When a robot's turret creeps to the end of its turn, its steel pin touches a steel stop block on the fixed base. We want something soft between them, on each side of the block, so that a slow touch neither rings nor chips the paint. In a full-speed blow the block itself bends, and the pad may be lost.

The block's side is 30 mm high. Count lengths from its tip: the face is flat from 8 onward. The pin is upright, 40 mm in diameter, and meets the face at 15. It covers the height from 2 mm above the block's lower edge to the top. At the end of the working range 8.4 mm is free between pin and face, and the pad must not touch there. Coolant mist and oil are always present. 400 a year.

Oil and coolant rule out natural rubber, so the pad is NBR. A 4 mm sheet fills about half of the 8.4 mm gap. The pin therefore stays clear over its whole working range and meets rubber soon after it.

The pad is 30 mm long and 26 high. Placed from 8 to 38 along the block, it starts where the flat begins and has the pin's line of contact, at 15, 7 mm inside its end. In height it leaves 2 mm of the face at each edge, so no rubber stands over an edge to be caught and peeled. Corners of 2 mm radius help with that too.

A flat pad with no holes can be glued on. It is cut by laser from sheet, as 400 a year don't pay for a mould.

The part in build123d (millimetres):

```python
"""Stop pad."""

import math
from build123d import *

STOP_PAD = (30, 26, 4)


def corners(length, width):
    return tuple((u * length / 2, v * width / 2) for u, v in ((1, 1), (-1, 1), (-1, -1), (1, -1)))


def outline(circles, inset=0):
    """The face wrapped anticlockwise round circles (x, y, radius); a negative radius is a hollow."""
    circles = [(Vector(x, y), r - inset) for x, y, r in circles]
    if len(circles) == 1:
        return Pos(circles[0][0]) * Face(Wire.make_circle(circles[0][1]))
    runs = list(zip(circles, circles[1:] + circles[:1]))
    normals = [math.atan2((b - a).Y, (b - a).X) - math.acos((ra - rb) / (b - a).length) for (a, ra), (b, rb) in runs]
    edges = []
    for k, ((a, ra), (b, rb)) in enumerate(runs):
        on = lambda centre, r, angle: centre + Vector(math.cos(angle), math.sin(angle)) * r
        start, end = normals[k - 1], normals[k]
        sweep = (end - start) % math.tau - math.tau * (ra < 0)
        edges += [Edge.make_three_point_arc(on(a, ra, start), on(a, ra, start + sweep / 2), on(a, ra, end)), Edge.make_line(on(a, ra, end), on(b, rb, end))]
    return Face(Wire(edges))


def rounded_box(length, width, r, x=0, y=0):
    spots = dict.fromkeys(corners(length - 2 * r, width - 2 * r))
    return [(x + u, y + v, r) for u, v in spots]


STOP_PAD_OUTLINE = rounded_box(*STOP_PAD[:2], 2)

with BuildPart() as pad:
    extrude(outline(STOP_PAD_OUTLINE), STOP_PAD[2], (0, 0, 1))

result = pad.part
```
